This flange joins a robot joint's reducer to the next link, passing 225 N m continuously, 430 N m at peak, and a tilting moment up to 430 N m. Take the link's face as datum. The link has a 60 mm bore, a recess 115 mm wide and 4.5 mm deep, twelve M4 threads on a 150 mm circle and a 4 mm dowel on 132 mm, midway between two of the threads. The reducer's turning ring has an 86 mm register, 2 mm deep, and takes twelve M5 screws on 100 mm; its fixed body is 142 mm across. The finished joint must be screwed to the link from the reducer's side. A 20 mm cable tube is bonded in the centre, beside a 30 x 37 x 4 mm shaft seal that keeps grease in. The seal runs on the motor's hollow shaft, which ends 2.5 mm above the datum. Everything turns inside a seal ring of 158 mm bore. 300 a year.

All the registers are round and share one axis, so the flange is turned from both sides in 6061-T6 and then drilled.

The rim is 157 mm across, 0.5 mm clear of the seal ring. That puts the M4 heads just outside the reducer: their inner edge is at 75 - 3.5 = 71.5 mm radius, the body at 71 mm. The joint can therefore be closed first and screwed on afterwards. At 5 kN each, the twelve screws hold 12 x 5,000 x 0.15 x 0.075 = 675 N m by friction, above the 430 N m peak.

The rim is 5 mm thick. Inside it a 113 mm boss reaches 4 mm into the link's recess. The M5 heads sink into this boss and still have 3.7 mm of metal under them.

A 59.96 mm spigot centres the link and an 85.96 mm one the reducer. The seal sits in a 37 mm bore, 4 mm deep, and the tube in a 20.06 mm bore that leaves a glue line. A 32 mm recess behind the seal keeps the flange 1 mm clear of the shaft's end.

The part in CadQuery (millimetres):

```python
"""Output flange 32."""

import cadquery as cq

SLIP = 0.04
BOND = 0.06
LEAD = 0.4
CLEAR = {2: 2.4, 3: 3.4, 4: 4.5, 5: 5.5, 6: 6.6, 8: 9.0, 10: 11.0}
HEAD = {2: 3.8, 3: 5.5, 4: 7.0, 5: 8.5, 6: 10.0, 8: 13.0, 10: 16.0}  # ISO 4762
BOSS, SPIGOT, STEP = 4, 7.5, 1.5  # how far an output flange's boss and its spigot reach into the link; length of the pilots inside a joint
PIN = 4
LINK_PIN_AT = 0
SEAL_W = 4

barrel_d, spigot_d, ring_d, flex_d = 166, 60, 110, 82
out_pcd, fix_pcd, link_pcd = 100, 132, 150
bolt, bolts, link_bolt, links = 5, 12, 4, 12
flange_t = 5
lip_d, lip_seat = 30, 37
tail_bore = 20

flange_d, boss_d = barrel_d - 9, ring_d + 3
z_tip = flange_t + STEP - SEAL_W
z_bolt = bolt + 0.3 - BOSS


def half_section(*corners):
    """The sketch of a turned shape from (diameter, z) corners; a third number chamfers that corner."""
    points, plain = [], [cq.Vector(c[0] / 2, c[1]) for c in corners]
    for k, corner in enumerate(corners):
        if len(corner) > 2:
            for other in (plain[k - 1], plain[(k + 1) % len(plain)]):
                points.append(plain[k] + (other - plain[k]).normalized() * corner[2])
        else:
            points.append(plain[k])
    return cq.Workplane("XZ").polyline(points).close()


def make_output_flange():
    """Closes the reducer. Its rim stands out beyond that, so the finished joint is screwed to its link from outside."""
    pilot, bore, top = flex_d + 4 - SLIP, tail_bore + BOND, flange_t + STEP
    boss_face = cq.Workplane(cq.Plane(origin=(0, 0, -BOSS), xDir=(1, 0, 0), normal=(0, 0, -1)))
    rim_face = cq.Workplane("XY", origin=(0, 0, flange_t))
    return (
        half_section(
            (bore, -SPIGOT, LEAD), (spigot_d - SLIP, -SPIGOT, LEAD), (spigot_d - SLIP, -BOSS),
            (boss_d, -BOSS, LEAD), (boss_d, 0),
            (flange_d, 0, LEAD), (flange_d, flange_t, LEAD),
            (pilot, flange_t), (pilot, top, LEAD),
            (lip_seat, top, LEAD), (lip_seat, z_tip),
            (lip_d + 2, z_tip), (lip_d + 2, z_tip - 1), (bore, z_tip - 1, 0.3),
        )
        .revolve(360, (0, 0, 0), (0, 1, 0))
        .copyWorkplane(boss_face)
        .polarArray(out_pcd / 2, 180 / bolts, 360, bolts)
        .cboreHole(CLEAR[bolt], HEAD[bolt] + 1, BOSS + z_bolt)
        .copyWorkplane(rim_face)
        .polarArray(link_pcd / 2, 180 / links, 360, links)
        .hole(CLEAR[link_bolt])
        .copyWorkplane(rim_face)
        .polarArray(fix_pcd / 2, LINK_PIN_AT, 360, 1)
        .hole(PIN)
    )


result = make_output_flange()
```
